A pallet shuttle's frame is two side plates joined by folded cross members. This piece makes the joint at each of the four corners and sets the frame's width and squareness. Datum: the side plate's inner face, and heights above the rail.
- Side plate, 12 mm thick: M8 screws at heights 48 and 84, 8 × 25 dowels at 32 and 100, all on one upright line 10 mm from the member's web.
- Web, 5 mm thick, flat from 21 to 108 up, square to the plate: M8 screws at 62 and 82, 8 × 25 dowels at 32 and 100, all 31 mm in from the plate.
- Load: 250 N m, rolling the side plate inward about the shuttle's length.
- Room: a Ø60 wheel housing, its axis 61 mm from the web and 50 up; floor at 11, lifting beam at 113.
- One pattern for left, right, front and rear; 1,200 a year.
- Frost and condensation.

Three square faces and some accurate holes are all this piece needs: one face for the side plate, and both broad ones, as the web lies on one or the other according to the corner. So I saw it from 50 × 25 mm S355 bar, 84 mm long, mill it to 40 × 20 mm, then drill, tap and ream it. At 20 mm thick it clears the wheel housing by 11 mm. Bare steel would rust in the condensation, so the block is zinc-plated, with its dowel holes plugged meanwhile to keep their size.

The dowels stand as far apart as the height allows, 68 mm. The 250 N m then puts 3.7 kN on each web dowel, or 73 MPa in shear. On the side plate the lower screw is pulled with about 3.6 kN, pivoting on the block's top edge, which is light work for an M8.

The web's holes run right through, and the side plate's lie on the centre line, so the same block fits all four corners. The side plate's threads are 16 mm deep; even the drill's point stops 6 mm short of the web's holes, which pass at nearly the same height.

The part in build123d (millimetres):

```python
"""Corner block. Two dowels in each of its faces set the frame's width and hold it square."""

from math import radians, tan
from build123d import *

PLATE_T = 12
PLATE_OUT = 420
PLATE_IN = PLATE_OUT - PLATE_T
WEB_SHOULDER = 108
BLOCK_T, BLOCK_THREAD, FRAME_DOWEL = 20, 16, (8, 25)
CORNER_BLOCK_L, CORNER_BLOCK_ZS, CORNER_WEB_X, CORNER_DOWEL_ZS, CORNER_SIDE_ZS, CORNER_WEB_ZS = 40, (24, WEB_SHOULDER), 377, (32, 100), (48, 84), (62, 82)
DOWEL = (6, 30)
DOWEL_DEPTH = DOWEL[1] / 2 + 0.5
RIGHT = (1, 0, 0)
BACK = (0, 1, 0)
PITCH = {3: 0.5, 4: 0.7, 5: 0.8, 6: 1, 8: 1.25, 10: 1.5}
DRILL_POINT = 140
HANGING = (Align.CENTER, Align.CENTER, Align.MAX)


def facing(point, way, x_dir=None):
    return Plane(origin=point, x_dir=x_dir, z_dir=way).location


def drilled_depth(size, depth):
    return depth + 3 * PITCH[size]


def blind_hole(size, depth, core, bottom):
    """At each current place: the tapped or reamed length, the drilled hole beyond it, and the drill's point."""
    Cylinder(size / 2, depth, align=HANGING, mode=Mode.SUBTRACT)
    Cylinder(core / 2, bottom, align=HANGING, mode=Mode.SUBTRACT)
    with Locations((0, 0, -bottom)):
        Cone(0, core / 2, core / 2 / tan(radians(DRILL_POINT / 2)), align=HANGING, mode=Mode.SUBTRACT)


def tapped(size, depth):
    blind_hole(size, depth, size - PITCH[size], drilled_depth(size, depth))


def dowel_holes(diameter=DOWEL[0], depth=DOWEL_DEPTH):
    blind_hole(diameter, depth, diameter - 0.3, depth + 2)


def frame_block(length, zs, side_zs, web_threads):
    """Joins a member's web to a side plate, which lies on its face at x = 0."""
    with BuildPart() as block:
        with Locations((0, 0, zs[0])):
            Box(length, BLOCK_T, zs[1] - zs[0], align=(Align.MAX, Align.CENTER, Align.MIN))
        with Locations(*[facing((0, 0, z), RIGHT) for z in side_zs]):
            tapped(8, BLOCK_THREAD)
        with Locations(*[facing(at, BACK) for at in web_threads]):
            Hole(4)
    return block.part


CORNER_WEB_THREADS, CORNER_WEB_DOWELS = [[(CORNER_WEB_X - PLATE_IN, BLOCK_T / 2, z) for z in zs] for zs in (CORNER_WEB_ZS, CORNER_DOWEL_ZS)]
BLOCK_DOWEL_DEPTH = FRAME_DOWEL[1] - PLATE_T + 0.5

with BuildPart() as block:
    add(frame_block(CORNER_BLOCK_L, CORNER_BLOCK_ZS, CORNER_SIDE_ZS, CORNER_WEB_THREADS))
    with Locations(*[facing((0, 0, z), RIGHT) for z in CORNER_DOWEL_ZS]):
        dowel_holes(FRAME_DOWEL[0], BLOCK_DOWEL_DEPTH)
    with Locations(*[facing(at, BACK) for at in CORNER_WEB_DOWELS]):
        Hole(FRAME_DOWEL[0] / 2)

result = block.part
```
